At the bow of a 3 m boat, the deck is glued to a hull flange only 7 to 13 mm wide, and this part backs that joint from inside. It goes under the flat deck first, and is then lowered with it into the hull. From the bow bulkhead's fore face, the inside of the hull is about 274 mm to each side at the bulkhead, about 200 mm at 200 mm forward, and closes at the stem 389 mm forward. The stem leans 10 degrees aft toward the deck. The sides flare outward toward the deck, by about 20 degrees along most of their length. Hands and cables need the middle open. The bow may take a 1 kN knock in damp, salty air. Forty boats a year each take one.

Because the deck is flat, the part can be flat too: one V-shaped piece of 8 mm plywood, laser-cut, and varnished where it takes no glue. A single piece ties both sides together round the stem, where two straight battens would leave a joint.

Its outer edge follows the hull with a gap for thickened epoxy, and it stops 1 mm short of the bulkhead. Along the sides, the gap is 1 to 2 mm at the lower face. The edge is cut square and the hull flares, so it opens to about 5 mm under the deck, which thickened epoxy still fills. At the stem it is 3 to 4 mm. The outline is moved 1.4 mm aft, which is 8 mm times the tangent of 10 degrees. Without that, it would clear the middle of the leaning stem by about 1.5 mm on the way down, but have next to no room some 20 mm to each side.

The band is 20 mm wide and leaves the middle open. Its two arms, about half a metre each, give some 200 cm² of glue under the deck. A 1 kN knock spread over that is 0.05 MPa.

CAD program (FreeCAD, mm):

```python
"""Breasthook. x to port, y aft with the bow bulkhead's fore face at 450, z up from the part's lower face, which is at 789 in the boat."""

import math

import FreeCAD as App
import Part
from FreeCAD import Vector

LENGTH = 3000
DECK_Z = 800
KEEL_Z = 400  # flat of the bottom
MAT, ROVING = ("glass mat 300 g/m2", 0.7, 1000), ("glass woven roving 600 g/m2", 0.8, 1250)
SOLID_LAYUP = (MAT, ROVING, MAT, ROVING)  # 40 % glass; by ISO 12215-5, 187 MPa in bending, 132 in its plane, E 10 GPa
SKIN = round(sum(ply[1] for ply in SOLID_LAYUP), 1)
UNDER_DECK = DECK_Z - SKIN
DECK_NOSE = 38
OVERHANG = 20  # of the rim beyond the topsides
STEM_RAKE = 10
RUN_Y, RUN_ANGLE, RUN_BLEND = 1900, 11, 2000  # where and how the bottom rises to the transom
STATIONS = (4, 30, 110, 260, 540, 1000, 1500, 2000, 2500, 3000)  # aft of the stem
OFFSETS = (  # share of the depth, set-back of the stem, half breadths at the stations
    (-0.04, 0, (19, 71, 162, 246, 321, 382, 397, 393, 371, 345)),
    (0.12, 0, (13, 50, 127, 212, 297, 368, 388, 386, 366, 342)),
    (0.26, 0, (10, 34, 93, 174, 269, 351, 376, 377, 360, 338)),
    (0.43, 0, (9, 26, 69, 139, 236, 326, 356, 362, 350, 331)),
    (0.60, 0, (9, 23, 57, 114, 203, 296, 330, 339, 334, 319)),
    (0.76, 0, (9, 21, 47, 92, 167, 254, 290, 301, 305, 297)),
    (0.89, 8, (8, 18, 36, 66, 122, 196, 232, 245, 253, 252)),
    (0.97, 45, (8, 15, 26, 44, 80, 137, 169, 182, 190, 191)),
    (1.03, 120, (8, 13, 18, 25, 42, 76, 100, 112, 118, 120)),
)


def tan(degrees):
    return math.tan(math.radians(degrees))


def bottom_z(y):
    """Height of the bottom on the centreline."""
    reach = RUN_BLEND * tan(RUN_ANGLE / 2)
    into = y - RUN_Y + reach
    if into > reach * (1 + math.cos(math.radians(RUN_ANGLE))):
        return KEEL_Z + (y - RUN_Y) * tan(RUN_ANGLE)
    return KEEL_Z + RUN_BLEND - math.sqrt(RUN_BLEND**2 - max(into, 0) ** 2)


def fair_surface(rings):
    """A surface lofted through lines that run from the port quarter round the stem to the starboard quarter."""
    spans = [math.sqrt(s) for s in STATIONS]
    if len(rings[0]) == 2 * len(STATIONS) + 1:
        knots = [-s for s in spans[::-1]] + [0.0] + spans
    else:
        knots = [float(k) for k in range(len(rings[0]))]
    wires = []
    for ring in rings:
        curve = Part.BSplineCurve()
        curve.interpolate(Points=ring, Parameters=knots)
        wires.append(Part.Wire([curve.toShape()]))
    return Part.makeLoft(wires, False, False, False, 8).Faces[0]


def parameters(face, u, v):
    """The face's own parameters at shares u and v of their ranges."""
    u0, u1, v0, v1 = face.ParameterRange
    return u0 + u * (u1 - u0), v0 + v * (v1 - v0)


def position_at(face, u, v):
    return face.valueAt(*parameters(face, u, v))


def normal_at(face, u, v):
    return face.normalAt(*parameters(face, u, v))


def topsides(wall=0):
    """The outer surface through the table of offsets, or the one that lies wall inside it."""
    if wall:
        outer = topsides()
        inward = -1 if normal_at(outer, 0.1, 0.5).x * position_at(outer, 0.1, 0.5).x > 0 else 1
        across = [math.copysign(abs(k / 24) ** 1.5, k) / 2 + 0.5 for k in range(-24, 25)]
        return fair_surface([[position_at(outer, u, v / 12) + normal_at(outer, u, v / 12) * (inward * wall) for u in across] for v in range(13)])
    rings = []
    for share, set_back, breadths in OFFSETS:
        stem = DECK_NOSE + OVERHANG + set_back - share * (DECK_Z - KEEL_Z) * tan(STEM_RAKE)
        ys = [stem + s * (LENGTH + 58 - stem) / STATIONS[-1] for s in (0, *STATIONS)]
        port = [Vector(b, y, DECK_Z - share * (DECK_Z - bottom_z(y))) for b, y in zip((0, *breadths), ys)]
        rings.append(port[::-1] + [Vector(-p.x, p.y, p.z) for p in port[1:]])
    return fair_surface(rings)


def on_surface(face, y, z):
    """The point of the port topsides at y and z, with its outward normal."""
    u, v, step = 0.3, 0.4, 1e-4
    for _ in range(40):
        here = position_at(face, u, v)
        du = (position_at(face, u + step, v) - here) * (1 / step)
        dv = (position_at(face, u, v + step) - here) * (1 / step)
        miss_y, miss_z, det = y - here.y, z - here.z, du.y * dv.z - dv.y * du.z
        if abs(miss_y) + abs(miss_z) < 1e-4:
            break
        u = min(max(u + (miss_y * dv.z - miss_z * dv.y) / det, 0), 0.49)
        v = min(max(v + (miss_z * du.y - miss_y * du.z) / det, 0), 0.999)
    normal = normal_at(face, u, v)
    return here, normal * math.copysign(1, normal.x)


PLY = 8
GLUE_LINE = 1  # least gap, filled and filleted with thickened epoxy
BULKHEAD_YS = (450, 1107, 2400)  # fore faces
CLAMP_Z = UNDER_DECK - PLY
END_CLAMP_WIDTH = 20  # of the band that backs the deck's seam


def half_outline(side):
    """The band's edges on one side, from the stem aft along the hull and back along the inner edge."""
    outer, inner = [[Vector(side * p.x, p.y, 0) for p in edge] for edge in edges]
    along_outer, along_inner = [[Part.Arc(*edge[k : k + 3]).toShape() for k in range(0, 12, 2)] for edge in (outer, inner)]
    return along_outer + [Part.LineSegment(outer[-1], inner[-1]).toShape()] + along_inner[::-1]


stem = DECK_NOSE + OVERHANG + SKIN
inside = topsides(SKIN)
wall = [(Vector(0, stem, 0), Vector(0, -1, 0))]
wall += [on_surface(inside, stem + (BULKHEAD_YS[0] - stem) * (k / 12) ** 2, CLAMP_Z) for k in range(1, 13)]
lean = PLY * tan(STEM_RAKE)  # it drops in past the raked stem
edges = [[Vector(p.x, p.y + lean, 0) - Vector(n.x, n.y, 0).normalize() * (GLUE_LINE + width) for p, n in wall] for width in (0, END_CLAMP_WIDTH)]
plan = Part.Face(Part.Wire(half_outline(1) + half_outline(-1)[::-1]))

# the ends stop a glue line short of the bulkhead
room = Part.makeBox(1000, BULKHEAD_YS[0] - GLUE_LINE, 3 * PLY, Vector(-500, 0, -PLY))
result = plan.extrude(Vector(0, 0, PLY)).common(room)
Part.show(result)
```
